- Closes the neck of a 10 L laboratory carboy by hand, and carries the sealing ring with it when it comes off.
- Heights are from the neck's lip. The neck has a right-hand buttress ridge, 88 mm over the crest and 80 mm at the root, pitch 10 mm, two turns, flanks 10° below and 30° above. The lower flank starts 47 mm down. Other makers' necks of this size vary a little.
- Above the ridge the neck narrows; its top 11 mm are 74 mm across, and its mouth is 64 mm. A ledge lies 60 mm down and must stay at least 3 mm clear.
- Sealing ring: soft, flat, 59.5 mm inside, 76 mm outside, 8 mm thick; it works at 6.8 mm and pushes back with about 180 N. A blunt spatula must get it out.
- Torque 3 to 6 N m. Steam at 121 °C, ethanol, bleach.
- 20,000 a year. The shop's unscrewing cores stop at a pitch of 8 mm.

Polypropylene bears the steam, and injection moulding suits the number. The 10 mm pitch rules out an unscrewing core, so the piece is moulded on a straight core and the lathe cuts the thread.

A solid band to cut would be about 7 mm thick in a 3.25 mm skirt and would sink. I put 24 drafted lands, 5 mm wide, inside the skirt and cut the groove through them: 82 mm over the crests, 89 mm at the floor. That overlaps the neck's ridge by 3 mm and leaves about 2 mm of axial play for other necks.

The sealing ring stretches over a 61 mm inner ring, 6 mm deep. At 6.8 mm of squeezed height the inner ring ends 0.8 mm above the lip, and the rim is 4 mm clear of the ledge, so only the soft ring stops the cap. The bore round the seat is nearly 81 mm, which leaves a gap for the spatula. Outside, 24 half-round ribs give the hand its grip.

The part in build123d (millimetres):

```python
"""Cap. The moulding, with the thread's groove cut through its lands.

Z = 0 is the cap's rim, 55.85 mm below the neck's lip when closed, and the crown is up.
HEIGHT, THREAD_Z, LIP_Z and CAP_Z are heights above the carboy's base.
"""

import math
from build123d import *

HEIGHT = 389  # to the cap's crown
SHOULDER_ANGLE = 18
ROOT_D = 80
THREAD_D = 88
PITCH = 10
THREAD_Z, THREAD_TURN = 329, 90  # where the neck's load flank starts: height, and degrees round the axis
LOAD_FLANK = 10
BACK_FLANK = 30
LIP_Z = 376
CAP_D, CAP_H = 101.1, 68.85
CAP_Z = HEIGHT - CAP_H
CAP_TURN = -7.5  # where it comes to rest on the seal
CAP_WALL = 3.5
DRAFT, BORE_DRAFT = 1, 0.5
RIM_H = 4.5
SKIRT_D, SKIRT_H = 96.5, 43
DRUM_D, DRUM_Z = 90.5, 46
CROWN, EDGE_R = 2, 1
RIBS, RIB_D, RIB_TOP = 24, 4.4, 42
PIP_PAIRS, PIP_GAP, PIP_CIRCLE = 6, 15, 75
PIP_D, PIP_H, PIP_DRAFT = 5, 3.8, 3
MOUTH_D, LEAD_IN = 90, 1
THROAT_D, THROAT_FROM, THROAT_Z = 81, 41, 48  # the bore narrows from skirt to drum
RING_D, RING_WALL, RING_H, RING_LEAD = 61, 2, 6, 0.5  # carries the gasket and ends above the lip
CAP_MINOR, CAP_MAJOR = 82, 89
LAND_W, LAND_Z = 5, 2
GROOVE_W = 4.5  # at its floor
GROOVE_TURN, GROOVE_TURNS = -450, 4  # starts outside the mouth and ends between two lands
GASKET_T = 8
GASKET_R = 0.5
SQUEEZE = 1.2  # between lip and seat
SEAT_Z = LIP_Z + GASKET_T - SQUEEZE - CAP_Z
SLOPE, TAPER, BORE_TAPER, LOAD, BACK = (math.tan(math.radians(a)) for a in (SHOULDER_ANGLE, DRAFT, BORE_DRAFT, LOAD_FLANK, BACK_FLANK))
GROOVE_Z = THREAD_Z - CAP_Z + PITCH * (GROOVE_TURN + CAP_TURN - THREAD_TURN) / 360 + (CAP_MAJOR - THREAD_D) / 2 * LOAD


def corner(sketch, x, y):
    return sketch.vertices().sort_by_distance((x, y))[0]


def coil(section, turns):
    """A section wound round the axis at the thread's pitch, turn by turn."""
    turn = sweep(section, Helix(PITCH, PITCH, THREAD_D / 2), is_frenet=True)
    return [Pos(0, 0, n * PITCH) * turn for n in range(turns)]


def stud(d, height, draft=0):
    """A round-ended post: a grip rib or a pip."""
    tip = d / 2 - height * math.tan(math.radians(draft))
    with BuildPart() as post:
        with BuildSketch(Plane.XZ) as section:
            Polygon((0, 0), (d / 2, 0), (tip, height), (0, height), align=None)
            fillet(corner(section, tip, height), 0.9 * tip)
        revolve(axis=Axis.Z)
    return post.part


def land():
    """One of the drafted ribs in the skirt that carry the thread, chamfered toward the mouth."""
    wall, lead = MOUTH_D / 2 + 0.1, (MOUTH_D - CAP_MINOR) / 2
    drawn = (THROAT_Z - LAND_Z - lead) * BORE_TAPER
    with BuildPart() as rib:
        for z, high, wide in ((LAND_Z, 0.05, LAND_W - 1), (LAND_Z + lead, lead, LAND_W), (THROAT_Z, lead + drawn, LAND_W + 2 * drawn)):
            with BuildSketch(Plane.XY.offset(z)), Locations((wall, 0)):
                Rectangle(high, wide, align=(Align.MAX, Align.CENTER))
        loft(ruled=True)
    return rib.part


def cap_moulding():
    rim, skirt, drum, mouth, ring = CAP_D / 2, SKIRT_D / 2, DRUM_D / 2, MOUTH_D / 2, RING_D / 2
    edge_z, ring_z, ring_in = CAP_H - CROWN, SEAT_Z - RING_H, ring - RING_WALL
    edge, step = drum - (edge_z - DRUM_Z) * TAPER, skirt - (SKIRT_H - RIM_H) * TAPER
    roof_z = CAP_H - CAP_WALL
    roof_edge = (ring_in, roof_z - CROWN * (ring_in / edge) ** 2)
    seat = THROAT_D / 2 - (SEAT_Z - THROAT_Z) * BORE_TAPER
    rib = Location((skirt, 0, RIM_H - 1), (0, -DRAFT, 0)) * stud(RIB_D, RIB_TOP - RIM_H + 1)
    pip, thread_land = Pos(0, 0, edge_z) * stud(PIP_D, PIP_H, PIP_DRAFT), land()
    with BuildPart() as cap:
        with BuildSketch(Plane.XZ) as section:
            with BuildLine():
                Bezier((0, CAP_H), (edge / 2, CAP_H), (edge, edge_z))
                Polyline((edge, edge_z), (drum, DRUM_Z), (step, SKIRT_H), (skirt, RIM_H),
                         (rim - RIM_H * TAPER, RIM_H), (rim, 0), (mouth + LEAD_IN, 0),  # rim
                         (mouth, LEAD_IN), (mouth - THROAT_FROM * BORE_TAPER, THROAT_FROM), (THROAT_D / 2, THROAT_Z),  # bore
                         (seat, SEAT_Z), (ring, SEAT_Z),  # gasket seat
                         (ring, ring_z + 3 * RING_LEAD), (ring - RING_LEAD, ring_z), (ring_in + RING_H * TAPER, ring_z), roof_edge)
                Bezier(roof_edge, (ring_in / 2, roof_z), (0, roof_z))
                Line((0, roof_z), (0, CAP_H))
            make_face()
            for x, z in ((edge, edge_z), (drum, DRUM_Z), (step, SKIRT_H), (seat, SEAT_Z), roof_edge):
                fillet(corner(section, x, z), EDGE_R)
            fillet(corner(section, ring, SEAT_Z), GASKET_R)
        revolve(axis=Axis.Z)
        with PolarLocations(0, RIBS):
            add(rib)
        with PolarLocations(0, RIBS, start_angle=180 / RIBS):
            add(thread_land)
        for start in (-PIP_GAP / 2, PIP_GAP / 2):
            with PolarLocations(PIP_CIRCLE / 2, PIP_PAIRS, start_angle=start):
                add(pip)
    return cap.part


floor, depth = CAP_MAJOR / 2, (CAP_MAJOR - ROOT_D) / 2
with BuildSketch(Plane.XZ) as section:
    Polygon((floor - depth, -depth * LOAD), (floor, 0), (floor, GROOVE_W), (floor - depth, GROOVE_W + depth * LOAD), align=None)
moulding, groove = cap_moulding(), coil(section.sketch, GROOVE_TURNS)
with BuildPart() as cap:
    add(moulding)
    with Locations(Location((0, 0, GROOVE_Z), GROOVE_TURN)):
        add(groove, mode=Mode.SUBTRACT)

result = cap.part
```
